Design the lower corner of a rock body, where the floor turns up into the side. Measured from the truck's centre plane and the ground, the floor is a 20 mm plate with its underside at 2,970, and it ends 1,960 out. The side is a 12 mm plate with its outer face 2,480 out, and it starts at 3,410.

The corner runs the body's full 10,450 mm. Outside ribs support it with up to 1,200 clear between them. Rock is dropped in, presses with about 35 kPa and slides out over the surface at every tip, and wet fines mustn't stick in the corner. The yearly need is 60.

Sliding rock and sticky fines both argue against a welded square corner. I roll one plate to a 420 outside radius, so the load slides round it and no seam lies in the bend.

The material is 450 HB wear steel like any surface that rock slides on. At 16 mm it sits between the 20 floor, which takes the falling rock, and the 12 side. The inside radius of 404 is 25 times the thickness, which is gentle for so hard a plate.

A flat of 100 is left toward the floor and one of 20 toward the side, so both butt seams lie on straight metal. The outer faces are flush with the floor's underside and the side's outside, and the ribs fit without steps. The blank is about 770 wide and runs the whole 10,450 in one piece, without a cross seam.

The part in CadQuery (millimetres):

```python
"""Bilge."""

import cadquery as cq

LENGTH = 13790
NOSE_Y = -7130
TAIL_Y = NOSE_Y + LENGTH
BODY_FRONT = -3790
SIDE_X = 2480
FLOOR_Z = 2970
SEAM_Z = 3410
FLOOR_HALF = 1960
BILGE_T = 16
BILGE_R = 420

BODY_L = TAIL_Y - BODY_FRONT

result = (
    cq.Workplane("YZ")
    .moveTo(FLOOR_HALF, FLOOR_Z)
    .lineTo(SIDE_X - BILGE_R, FLOOR_Z)
    .tangentArcPoint((SIDE_X, FLOOR_Z + BILGE_R), relative=False)
    .lineTo(SIDE_X, SEAM_Z)
    .lineTo(SIDE_X - BILGE_T, SEAM_Z)
    .lineTo(SIDE_X - BILGE_T, FLOOR_Z + BILGE_R)
    .tangentArcPoint((SIDE_X - BILGE_R, FLOOR_Z + BILGE_T), relative=False)
    .lineTo(FLOOR_HALF, FLOOR_Z + BILGE_T)
    .close()
    .extrude(BODY_L / 2, both=True)
)
```
